- Last gear of a toy's lift gearbox. It turns a crank outside the case through 123° and back.
- Datum: its axis, at the case's middle plane; y towards the crank.
- Driven by a 10-tooth pinion, module 0.8, shifted out by 0.3 modules, 16.8 mm away and spanning y −9.7 to −2.6. The step is 3.2 : 1.
- Case walls: y 10.5 to 12.1 on both sides, each with a 7.25 mm bearing hole.
- Crank: sits on y 12.4 to 15.6, must not slip round, and is held by a screw and washer on the end at 15.6.
- Room: a motor lies 14.5 mm below the axis. A clutch wheel comes within 6.8 mm of the axis at y −0.6 to 3.7.
- Worst torque: 0.57 N m, when the clutch slips.
- Greased; 60,000 a year.

Gear and shaft are one acetal moulding, so the full 0.57 N m never crosses a joint inside the case. The wheel has 32 teeth, 6 mm wide. They carry 0.57 / 0.0128 = 45 N at worst, and only until the clutch lets go. Their tips stand 13.3 mm from the axis, clear of the motor.

The shaft is 9 mm thick inside the case, which passes the clutch wheel with over 2 mm to spare. It steps down to 7.05 mm journals in the walls, and the shoulders limit end play to 0.2 mm a side. Outside, a 6 mm hexagon drives the crank.

Solid acetal this thick would sink and distort the teeth. So both faces are recessed to a 2 mm web, and a 4 mm hole cores the shaft from the far end. The screw's pilot hole enters from the hexagon.

The model, in build123d:

```python
"""Output gear."""

import math
from build123d import *

DRAFT = 0.6  # degrees
SLOPE = math.tan(math.radians(DRAFT))
PILOT = 1.8
BACKLASH, SHIFT = 0.2, 0.3  # in modules; pinions are shifted out and wheels in
CRANK_Y, CRANK_HEX, CRANK_SEAT = (12.4, 16.4), 6, 15.6  # the crank's washer lies on the seat
OUTPUT_TEETH = 32
OUTPUT_MODULE = 0.8
LIFT_CASE_Y = (10.5, 12.1)
PLANES = {"x": (Plane.YZ, 1), "y": (Plane.XZ, -1), "z": (Plane.XY, 1)}  # sketches lie in (y, z), (x, z) and (x, y)
SIDES = (1, -1)  # left, right


def polar(at, radius, angle):
    """The point at that radius and angle from another."""
    return (at[0] + radius * math.cos(math.radians(angle)), at[1] + radius * math.sin(math.radians(angle)))


def outline(corners, inset=0.0):
    """A sketch from its corners, (u, v) or (u, v, radius); inset moves all its edges inward."""
    points = [Vector(c[0], c[1]) for c in corners]
    if sum(a.cross(b).Z for a, b in zip(points, points[1:] + points[:1])) < 0:
        return outline(corners[::-1], inset)
    runs = []
    for k, p in enumerate(points):
        come, go = (p - points[k - 1]).normalized(), (points[(k + 1) % len(points)] - p).normalized()
        turn = math.atan2(come.cross(go).Z, come.dot(go))
        inward = Vector(-(come + go).Y, (come + go).X).normalized()
        p, sense = p + inward * (inset / math.cos(turn / 2)), math.copysign(1, turn)
        radius = corners[k][2] - sense * inset if len(corners[k]) > 2 and corners[k][2] else 0
        reach = radius * abs(math.tan(turn / 2))
        runs.append([p - come * reach, p + inward * (sense * radius * (1 / math.cos(turn / 2) - 1)), p + go * reach] if radius > 0.25 else [p])
    edges = []
    for run, after in zip(runs, runs[1:] + runs[:1]):
        edges += [Edge.make_three_point_arc(*run)] if len(run) > 1 else []
        edges += [Edge.make_line(run[-1], after[0])] if (run[-1] - after[0]).length > 1e-6 else []
    return Face(Wire(edges))


def disc(at, d):
    return Face(Wire.make_circle(d / 2, Plane((*at, 0))))


def prism(axis, sketch, start, end, taper=DRAFT, edge=0.0, bevel=0.0):
    """A sketch extruded along an axis; it narrows toward its end by the draft, and that end is rounded or chamfered."""
    plane, sense = PLANES[axis]
    way = plane.z_dir * (sense * math.copysign(1, end - start))
    face = plane.offset(sense * start) * sketch
    solid = Solid.extrude(face, way * abs(end - start))
    if taper:
        walls = [f for f in solid.faces() if abs(f.normal_at().dot(way)) < 0.5]
        solid = solid.draft(walls, Plane(face.center(), z_dir=way), taper)
    if edge or bevel:
        rim = solid.faces().sort_by(Axis((0, 0, 0), way))[-1].edges()
        solid = solid.fillet(edge, rim) if edge else solid.chamfer(bevel, None, rim)
    return solid


def rod(axis, at, d, start, end, taper=DRAFT, edge=0.0, bevel=0.0):
    """A boss, or the pin that cores a hole."""
    return prism(axis, disc(at, d), start, end, taper, edge, bevel)


def turned(profile):
    """A profile of (radius, z) corners revolved about z."""
    return Solid.revolve(Plane.XZ * outline(profile), 360, Axis.Z)


def pad(*solids):
    add(list(solids))


def pocket(*solids):
    add(list(solids), mode=Mode.SUBTRACT)


def bore(axis, at, d, mouth, end, reach=0.3, lead=0.3, slope=0.0):
    """A cored hole with a lead-in chamfer at its mouth; the core pin stands out of the mouth by reach."""
    plane, sense = PLANES[axis]
    depth, r = abs(end - mouth), d / 2
    frame = Plane(plane.offset(sense * mouth).from_local_coords(at), z_dir=plane.z_dir * (sense * math.copysign(1, end - mouth)))
    return frame * turned([(0, -reach), (r + lead, -reach), (r + lead, 0), (r, lead), (r - slope * depth, depth), (0, depth)])


def pilot(axis, at, mouth, way, depth=7.0, reach=0.3):
    """The hole for a tapping screw."""
    return bore(axis, at, PILOT + 0.05, mouth, mouth + way * depth, reach, slope=SLOPE)


def teeth(module, count, shift=0.0, backlash=BACKLASH):
    """The sketch of an involute gear, 20 degree pressure angle, with a tooth on +u."""
    pitch, angle = module * count / 2, math.radians(20)
    base, tip, root = pitch * math.cos(angle), pitch + module * (0.95 + shift), pitch - module * (1.25 - shift)
    involute = lambda r: math.tan(a := math.acos(min(base / r, 1))) - a
    half = lambda r: math.degrees((math.pi / 2 + 2 * shift * math.tan(angle) - backlash / 2) / count + involute(pitch) - involute(r))
    low, edges = max(base, root), []
    flank = (low, low + 0.45 * (tip - low), tip)
    for k in range(count):
        at = lambda r, side, k=k: polar((0, 0), r, 360 * k / count + side * half(r))
        edges += [Edge.make_three_point_arc(*(at(r, side) for r in flank)) for side in SIDES]
        edges += [Edge.make_line(at(tip, -1), at(tip, 1)), Edge.make_line(at(root, 1), at(root, -1, k + 1))]
        edges += [Edge.make_line(at(root, side), at(low, side)) for side in SIDES if low > root]
    return Face(Wire(edges))


def hexagon(flats):
    return outline([polar((0, 0), flats / math.sqrt(3), 60 * k) for k in range(6)])


inner, outer = LIFT_CASE_Y
with BuildPart() as part:
    pad(prism("y", teeth(OUTPUT_MODULE, OUTPUT_TEETH, -SHIFT), -9.5, -3.5, 0))
    pocket(rod("y", (0, 0), 19, -3.5, -5.5, 3), rod("y", (0, 0), 19, -9.5, -7.5, 3))
    pad(rod("y", (0, 0), 9, -6.5, inner - 0.2), rod("y", (0, 0), 9, -6.5, 0.2 - inner), rod("y", (0, 0), 7.05, 10, CRANK_Y[0]), rod("y", (0, 0), 7.05, -10, -outer, bevel=0.3),
        prism("y", hexagon(CRANK_HEX - 0.04), CRANK_Y[0], CRANK_SEAT, bevel=0.3))
    pocket(rod("y", (0, 0), 4, -outer, 5.5), pilot("y", (0, 0), CRANK_SEAT, -1, 8.3))

result = part.part
```
